- Seals a servo's lead where it leaves the plastic bottom cover, and holds it when someone pulls.
- Datum: middle of the lead in the cover's outer end face; x outward, z up.
- Lead: flat ribbon of three wires, each 1.3 mm, side by side at 1.3 mm pitch. The grommet is bonded onto it before the two go into the cover.
- Notch in the cover: 6 mm wide, x = -1.7 to 0, floor at z = -1.45. The metal case closes it at z = 1.45.
- A 0.7 mm sealing cord crosses over the notch, in a groove 0.85 wide and 0.53 deep, centred at x = -0.875.
- Inside the cover, screw bosses leave 8.7 mm of width.
- Splashes and dust to IP54, some grease; the lead is bent often.
- 50,000 a year, one for each servo.

A soft plug that is larger than its notch seals by being squeezed. The neck is 6.7 mm wide and 3.3 mm high when free, so the 6 x 2.9 mm notch squeezes it by 11 %. The wire holes are smaller than the wires by the same share, with a 0.6 mm slit joining them for the ribbon's webs.

NBR withstands grease and is cheap to compression mould. The mould parts through the lead's passage, which a slide forms.

Flanges 1 mm thick and 8 mm wide stand inside and outside the wall. They overlap it by 1 mm on each side, so they hold the grommet against a pull on the lead. The bond keeps the lead from sliding through the grommet; the squeeze on the wires alone is not relied on for that. Outside, a tapered nose 2.2 mm long spreads the bend of the wires.

The sealing cord's groove runs on across the top of the neck. Without it the cord would have to climb over the rubber and leave a gap on each side.

CAD program (build123d, mm):

```python
"""Grommet."""

from build123d import *

LOWER_SEAM = 4.0
FLOOR = 1.1
TRAY_WALL = 1.7
GROOVE_DEEP = 0.53
GROOVE_WIDE = 0.85
GROOVE_LAND = 0.45
CORD_INSET = GROOVE_LAND + GROOVE_WIDE / 2
WIRE_D = 1.3
GROMMET_NECK, GROMMET_FLANGE, GROMMET_FLANGE_THICK, GROMMET_NOSE = 6, 8, 1.0, 2.2
GROMMET_SQUEEZE, RIBBON_WEB = 0.11, 0.6  # in its notch, and on the ribbon
BELOW = (Align.CENTER, Align.CENTER, Align.MAX)


def lead_passage(length):
    """The ribbon's way through the grommet, along x."""
    with BuildPart(mode=Mode.PRIVATE) as passage:
        with BuildSketch(Plane.YZ):
            with GridLocations(WIRE_D, 0, 3, 1):
                Circle(WIRE_D * (1 - GROMMET_SQUEEZE) / 2)
            Rectangle(2 * WIRE_D, RIBBON_WEB)
        extrude(amount=length / 2, both=True)
    return passage.part


neck, high = GROMMET_NECK / (1 - GROMMET_SQUEEZE), (LOWER_SEAM - FLOOR) / (1 - GROMMET_SQUEEZE)
with BuildPart() as grommet:
    with BuildSketch():
        with Locations((-TRAY_WALL / 2, 0)):
            Rectangle(TRAY_WALL, neck)
            with GridLocations(TRAY_WALL + GROMMET_FLANGE_THICK, 0, 2, 1):
                RectangleRounded(GROMMET_FLANGE_THICK, GROMMET_FLANGE, 0.3)
        with Locations((GROMMET_FLANGE_THICK, 0)):
            Trapezoid(GROMMET_NECK + 0.4, GROMMET_NOSE, 80, rotation=-90, align=(Align.CENTER, Align.MIN))
    extrude(amount=high / 2, both=True)
    with Locations((-CORD_INSET, 0, high / 2)):
        Box(GROOVE_WIDE, GROMMET_FLANGE, GROOVE_DEEP, align=BELOW, mode=Mode.SUBTRACT)  # the seam ring's groove runs on
    add(lead_passage(10), mode=Mode.SUBTRACT)

result = grommet.part
```
